800 a year are needed of a contact that grips the 0.76 pin of a miniature coax plug in vacuum. It is crimped on a stub 0.82 across and 2.8 long, against a shoulder 1.44 across, and its mouth must lie 8.5 in front of that shoulder. An insulating tube of 1.8 bore surrounds it. The grip should be the same however deep the plug's pin goes, the contact must survive repeated plugging and bakes at 165 °C, and a crooked pin must not overbend it.

The spring has to stay hard, so I take beryllium copper already hardened at the mill and fit the part only after all furnace work. It is drilled from both ends, slit by wire and plated with gold over nickel.

Only the tips grip. They are bored 0.65 for the first 0.7, with a 1.1 countersink to lead the pin in. Behind them the bore is 0.85, so a 0.76 pin touches nothing more as it goes deeper, and the force stays the same.

A slit 0.4 wide and 5.5 long makes two tines and leaves 3.0 of whole tube for the 2.8 stub. The grip is estimated at 1.7 N with 260 MPa in the tines, against a yield of 650; this is still to be tested. At 1.5 outside, each tine meets the insulator after opening 0.15, which limits the bending.

The part in CadQuery (millimetres):

```python
"""Spring socket. z = 0 is its mouth."""

import cadquery as cq

SPRING_D, SPRING_L, GRIP_D, GRIP_L, GRIP_SINK, SPRING_BORE = 1.5, 8.5, 0.65, 0.7, 1.1, 0.85
SLIT_W, SLIT_L = 0.4, 5.5
UP = (True, True, False)

slit = cq.Workplane("XY").box(2 * SPRING_D, SLIT_W, SLIT_L, centered=UP)

socket = (
    cq.Workplane("XY")
    .circle(SPRING_D / 2)
    .extrude(SPRING_L)
    .faces("<Z")
    .workplane(origin=(0, 0, 0))
    .cskHole(GRIP_D, GRIP_SINK, 90)
    .faces(">Z")
    .workplane(origin=(0, 0, SPRING_L))
    .hole(SPRING_BORE, SPRING_L - GRIP_L)
    .cut(slit)
)

result = socket
```
